In a balance's weighing cell, this part carries the pan's sprung bolt between two parallel guide arms and pulls on a lever; 61 N standing off centre puts 98 N into each arm, and 4,000 a year are needed. In mm from the bench under the pan's middle (x right, y rearward, z up), the bolt is 11.96 thick above z 49 and 5.96 below it, to z 24; its 10 mm spring stands on z 32 and holds a 3 mm cross pin, along x, up with 81 N, and must return it to z 53.5 after every overload. The arms, 34 wide, have M3 screws at (±12,-11,22) and (±12,-11,63); the lever's strip has them at (0,-15.45,26.2) and, in the lever, (0,-15.6,48); a weight seat has them at (±8,16,36); two 4 mm frame pins, along y to (±12,-7,48), need 0.1 clear all round.

Nearly every face here runs straight across the width, so one extruded section in aluminium 6061-T6 gives the form. It is sawn to 34 mm, the width of the arms, and then milled.

The section is a closed box, stiff against the arms' push and pull. Its roof has a 12 mm bore and its floor one of 6 mm. They hold the bolt over about 38 mm of height, so 0.04 mm of play lets it tilt by only 0.04 / 38 = 1 mrad. A right-angled notch under the roof centres the cross pin each time the spring pushes it back.

The two pads for the guide arms stand 0.5 mm proud and are finished in one set-up, which keeps them parallel. Front and rear walls are 7 mm thick, which gives the weight seat's screws in the rear one two diameters of M3 thread. Holes of 4.2 mm leave the frame's pins 0.1 mm all round. An 8 mm hole through both walls lets a driver reach the screw in the lever before the bolt goes in.

CAD program (FreeCAD, mm):

```python
"""Hanger."""

import math
import FreeCAD as App
import Part
from FreeCAD import Vector

GUIDE_LOW = 22
GUIDE_HIGH = 63
GUIDE_X = 12
CLAMP_Y = -11
CLAMP_W = 8
STRIP_T = 0.15
PIVOT_Y = -17
SHORT_ARM = 1.4
NOSE_Y = PIVOT_Y + SHORT_ARM
NOSE_Z = 48
LINK_Z = 26.2
HANGER_W, HANGER_FRONT, HANGER_BACK, HANGER_WEB, HANGER_PAD, SPRING_Z, NOTCH_Z = 34, -14, 16, 7, 0.5, 32, 54
SHOCK_X = 12
SHOCK_D = 4
SHOCK_GAP = 0.1
BOLT_D = 12
STEM_D = 6
PIN_D = 3
PIN_Z = 53.5
SEAT_SCREW_X = 8
SEAT_SCREW_Z = 36
SIDES = (-1, 1)
REARWARD = Vector(0, 1, 0)
FORWARD = Vector(0, -1, 0)
UPWARD = Vector(0, 0, 1)
DOWNWARD = Vector(0, 0, -1)


def extruded(*points):
    """A prism across the hanger's width, from (y, z) points."""
    corners = [Vector(-HANGER_W / 2, y, z) for y, z in points]
    wire = Part.makePolygon(corners + corners[:1])
    return Part.Face(wire).extrude(Vector(HANGER_W, 0, 0))


def drilled(places, d, depth):
    """Holes of a given depth, drilled from each place against the way it faces, with the drill's point."""
    holes = []
    for place, way in places:
        inward = way * -1
        bore = Part.makeCylinder(d / 2, depth, place, inward)
        point = Part.makeCone(d / 2, 0, 0.3 * d, place + inward * depth, inward)
        holes.append(bore.fuse(point))
    return holes


def hanger_body():
    """The hanger's extrusion, in y and z: a closed box with a web between the guides' pads, and a V-notch for the bolt's cross pin."""
    face, pad, low, high = NOSE_Y + STRIP_T, CLAMP_Y + CLAMP_W / 2, GUIDE_LOW, GUIDE_HIGH
    under, top, front, back = GUIDE_LOW + HANGER_PAD, GUIDE_HIGH - HANGER_PAD, HANGER_FRONT + HANGER_WEB, HANGER_BACK - HANGER_WEB
    notch = PIN_Z + PIN_D / math.sqrt(2) - NOTCH_Z
    outside = extruded((face, low), (pad, low), (pad, under), (HANGER_BACK, under), (HANGER_BACK, top), (pad, top), (pad, high), (NOSE_Y, high), (NOSE_Y, NOTCH_Z),
                       (HANGER_FRONT, NOTCH_Z), (HANGER_FRONT, SPRING_Z), (face, SPRING_Z))
    inside = extruded((front, SPRING_Z), (back, SPRING_Z), (back, NOTCH_Z), (notch, NOTCH_Z), (0, NOTCH_Z + notch), (-notch, NOTCH_Z), (front, NOTCH_Z))
    return outside.cut(inside)


holes = [
    Part.makeCylinder(STEM_D / 2, GUIDE_HIGH - GUIDE_LOW, Vector(0, 0, GUIDE_HIGH), DOWNWARD),
    Part.makeCylinder(BOLT_D / 2, GUIDE_HIGH - NOTCH_Z, Vector(0, 0, GUIDE_HIGH), DOWNWARD),
]
holes += drilled([(Vector(s * GUIDE_X, CLAMP_Y, z), way) for s in SIDES for z, way in ((GUIDE_HIGH, UPWARD), (GUIDE_LOW, DOWNWARD))], 3, 9)
holes += drilled([(Vector(0, NOSE_Y + STRIP_T, LINK_Z), FORWARD), *[(Vector(s * SEAT_SCREW_X, HANGER_BACK, SEAT_SCREW_Z), REARWARD) for s in SIDES]], 3, 8)
# way in for the coupling's upper screw
holes.append(Part.makeCylinder(4, HANGER_BACK - HANGER_FRONT, Vector(0, HANGER_BACK, NOSE_Z), FORWARD))
holes += [Part.makeCylinder(SHOCK_D / 2 + SHOCK_GAP, HANGER_WEB, Vector(s * SHOCK_X, HANGER_FRONT, NOSE_Z), REARWARD) for s in SIDES]

hanger = hanger_body()
for hole in holes:
    hanger = hanger.cut(hole)

result = hanger
Part.show(result)
```
